Two of these arms join a pool cleaner's grip to its pivots. The handle also works as a float. Heights are from the pivot axis, depths from the machine's middle plane.

- Pivot: a 10 mm journal at depth 155.8 to 166.6. The machine's wall ends at 155. A 2 mm O-ring round the journal, squeezed to 1.6 mm between the arm and a plate at depth 166.6, damps the swing.
- The arm folds flat either way. Up to 108 mm from the pivot, it must stay outside the wall.
- Grip: end face at depth 88, centred 220 mm up; screw ports ±9 mm from the centre line, 222 mm up. The grip's hollow, 207 to 232 mm up and split by a web at 222 mm, fills and drains through the arm.
- An outer cover meets the arm at depth 166. Its screw tubes end at depth 103 (±34.5 mm, 214.5 mm up) and 162 (70 mm up).
- A foam float of 0.25 litres goes inside; other space must flood and drain.
- A sprung nub, 12 mm below the pivot with its tip at depth 164.8, must click when upright.
- Lift: 100 N an arm. Sun; 40,000 a year.

The arm is a cup in ASA with 2.5 mm walls, open toward its cover, so it moulds without slides and takes the float from outside.

It is only 10 mm deep beside the machine's wall, which lets it fold past. Higher up it widens and steps inward to the grip, and the deep head there gives the float its room. The slim part stands directly over the pivot, so the lift runs nearly straight down it.

The offset of 72 mm between pivot and grip face can load that joint with 100 N × 72 mm = 7.2 N m. Three ribs behind the face stiffen it round the two screws.

Trapped air would upset the machine's trim. Two notches in the rim at the foot let water in and out, and one at the crown lets air escape. Two slots open into the grip, one on each side of its web. They are 4 mm wide and lie 3.2 mm either side of the centre line, one from 207 to 221 mm up and one from 223 to 232 mm. Round 4.3 mm holes, 213 and 228 mm up, would end 6 mm below the web and 2 mm below the top of the hollow, and keep about 33 ml of air, or 0.3 N of lift, in the upright grip. The slots leave about 4 ml, or 0.04 N, nearly all of it under the web between the screw ports and the grip's sides; about as much water stays above the web there when the grip drains upright. The float lies against the ribs and would shut in the grip's water between them, so the outer two are 2 mm lower, to depth 96.5, wherever they are less than 200 mm up. The water runs out there, and down beside the float.

Two small ribs below the pivot form the gap for the upright click.

CAD program (build123d, mm):

```python
"""Handle arm, drawn on its back: y is the height above the pivot axis, z the depth from the machine's middle plane."""

import math
from build123d import *

WALL = 2.5
DRAFT = 1.0
CORE_DRAFT = 0.6  # bosses, screw pilots and the click's ribs
SHUT_OFF = 4  # lean of the faces on which a mould's halves shut
CORNER_R = 1.2
ROOT_R = 0.8
PLAY = 0.3  # running clearance between mouldings
PILOT, CLEAR, BOSS, WELL_D = 3.1, 4.3, 8.0, 8.6  # for 3.9 mm thread-forming screws
HANDLE = [(17.6, -17.6, 17), (16.4, 166, 8), (49.5, 213, 14), (32, 238.2, 12), (0, 240.2, 250)]
HEAD_SCREW = (34.5, 214.5)
ARM_IN = 155.8
HEAD_IN = 88
ARM_OUT = 166
ARM_SCREW_H, ARM_SCREW_OUT, GRIP_H, GRIP_SCREW, TUBE_END, HEAD_RIB = 70, 159.5, 220, 9, 103, 98.5
NOTCH_W, NOTCH_DEEP, NOTCHES = 7, 3, [(0, 238), (145, 16), (-145, 16)]  # in the arm's rim: degrees from upright, distance from the pivot
JOURNAL = 10
JOURNAL_OUT = 166.6
CLICK_IN = 9.6
CLICK_OUT = 14.4
CLICK_R, CLICK_RIB_X = (CLICK_IN + CLICK_OUT) / 2, 2.6
NEAR = Location(Plane.XZ)
CUT = Mode.SUBTRACT


def tan(degrees):
    return math.tan(math.radians(degrees))


def flip(point):
    return (-point[0], *point[1:])


def outline(corners, inset=0.0, z=0.0):
    """A closed line through corners (x, y, radius), moved inward by inset."""
    points = [Vector(c[0], c[1], z) for c in corners]
    way = math.copysign(1, sum(a.cross(b).Z for a, b in zip(points, points[1:] + points[:1])))
    bends = []
    for k, p in enumerate(points):
        a, b = (p - points[k - 1]).normalized(), (points[(k + 1) % len(points)] - p).normalized()
        turn = math.atan2(a.cross(b).Z, a.dot(b))
        p += Vector(0, 0, way).cross(a + b) * (inset / (1 + a.dot(b)))
        r = max(corners[k][2] - inset * math.copysign(1, turn * way), 0.3) if len(corners[k]) > 2 and corners[k][2] else 0
        leg = r * math.tan(abs(turn) / 2)
        bends.append((p - a * leg, p + (b - a).normalized() * (r / math.cos(turn / 2) - r), p + b * leg) if r else (p,))
    edges = []
    for bend, following in zip(bends, bends[1:] + bends[:1]):
        edges += [Edge.make_three_point_arc(*bend)] if len(bend) > 1 else []
        edges.append(Edge.make_line(bend[-1], following[0]))
    return Wire(edges)


def symmetric(half):
    return [*half, *(flip(c) for c in half[::-1] if c[0])]


def oblong(w, h, r=0, x=0, y=0):
    return [(x + sx * w / 2, y + sy * h / 2, r) for sx, sy in ((1, -1), (1, 1), (-1, 1), (-1, -1))]


def blend(*wires):
    return Solid.make_loft(list(wires), ruled=True)


def prism(corners, z0, z1, draft=0.0, inset=0.0):
    """The outline at z0, drawn to z1 and narrowing by the draft."""
    if not draft:
        return Solid.extrude(Face(outline(corners, inset, z0)), (0, 0, z1 - z0))
    return blend(outline(corners, inset, z0), outline(corners, inset + abs(z1 - z0) * tan(draft), z1))


def across(corners, y0, y1, inset=0.0):
    """An outline in x and z, drawn along y."""
    return NEAR * prism(corners, -y1, -y0, 0, inset)


def along(corners, x0, x1, draft=0.0):
    """An outline in y and z, drawn along x."""
    return Location(Plane.YZ) * prism(corners, x0, x1, draft)


def turned(*profile):
    """A profile (radius, z, corner radius) turned about z."""
    return Solid.revolve(NEAR * Face(outline(profile)), 360, Axis.Z)


def peg(d, z0, z1, draft=CORE_DRAFT):
    """A round boss or bore, d across at z0 and narrowing toward z1."""
    return turned((0, z0), (d / 2, z0), (d / 2 - abs(z1 - z0) * tan(draft), z1), (0, z1))


def rib(corners, thick, root, tip, draft=CORE_DRAFT):
    """A rib with its outline in x and z, thick at the depth root and thinner at the depth tip."""
    thin = thick - 2 * abs(tip - root) * tan(draft)
    return across(corners, -thick, thick) & along([(thick / 2, root), (thin / 2, tip), (-thin / 2, tip), (-thick / 2, root)], -400, 400)


def rounded(room, radius, where):
    """A room with those of its edges rounded whose middles lie where asked."""
    return room.solid().fillet(radius, [edge for edge in room.edges() if where(edge.position_at(0.5))])


def arm_flank(wall=0.0):
    """The arm stays slim as far as it passes the machine's wall when it folds."""
    flank = [(-30, 180), (-30, ARM_IN), (108, ARM_IN, 30), (138, 146, 30), (156, 146, 20), (195, HEAD_IN, 8), (260, HEAD_IN), (260, 180)]
    return Location(Plane.YZ) * prism(flank, -60, 60, 0, wall)


def arm_body(wall=0.0):
    return prism(symmetric(HANDLE), ARM_OUT + bool(wall), 86, DRAFT, 0.4 + wall) & arm_flank(wall)


def arm_notches():
    notch = rounded(prism(oblong(NOTCH_W, 10), ARM_OUT + 1, ARM_OUT - NOTCH_DEEP, SHUT_OFF), ROOT_R, lambda p: p.Z < ARM_OUT - NOTCH_DEEP + 0.1)
    return [Rot(0, 0, turn) * Pos(0, reach) * notch for turn, reach in NOTCHES]


with BuildPart() as arm:
    add(arm_body())
    add(rounded(arm_body(WALL), CORNER_R, lambda p: 145 < p.Z < ARM_OUT - 1 and p.Y < 110), mode=CUT)
    add(arm_notches(), mode=CUT)  # the arm floods and drains at its foot, and its air leaves at the crown
    add(prism(oblong(2, 70, y=210), HEAD_IN + 1, HEAD_RIB, DRAFT) & arm_body(1))  # ribs behind the grip
    add([(prism(oblong(2, 70, x=x, y=210), HEAD_IN + 1, HEAD_RIB, DRAFT) - prism(oblong(4, 30, x=x, y=185), HEAD_RIB + 1, HEAD_RIB - 2, DRAFT)) & arm_body(1) for x in (-15.5, 15.5)])  # the outer two are lower at their foot, so that the grip's water runs out behind the float
    with Locations(HEAD_SCREW, flip(HEAD_SCREW)):
        add(peg(BOSS, HEAD_IN + 1, TUBE_END))
        add(peg(PILOT + 0.1, TUBE_END, HEAD_IN + WALL), mode=CUT)
    with Locations((GRIP_SCREW, GRIP_H + 2), (-GRIP_SCREW, GRIP_H + 2)):
        add(peg(CLEAR, 85, 95, 0), mode=CUT)
    add([prism(oblong(4, 14, 1, 3.2, GRIP_H - 6), 85, 95), prism(oblong(4, 9, 1, -3.2, GRIP_H + 7.5), 85, 95)], mode=CUT)  # slots into the grip's hollow, one each side of its web
    with Locations((0, ARM_SCREW_H)):  # screw well
        add(peg(12.6, ARM_IN + 1, ARM_SCREW_OUT + WALL))
        add([peg(WELL_D, 150, ARM_SCREW_OUT), peg(CLEAR, 150, 165, 0)], mode=CUT)
    add(peg(15.4, ARM_IN + 1, JOURNAL_OUT - 1.6))  # pivot hub
    add(peg(JOURNAL + PLAY, 150, 170, 0), mode=CUT)
    with Locations((CLICK_RIB_X, -CLICK_R), (-CLICK_RIB_X, -CLICK_R)):  # the upright detent's nub rests between these
        add(rib(symmetric([(1.2, ARM_IN + 1), (1.1, JOURNAL_OUT - 0.2, 1)]), 5.4, ARM_IN, JOURNAL_OUT))

result = arm.part
```
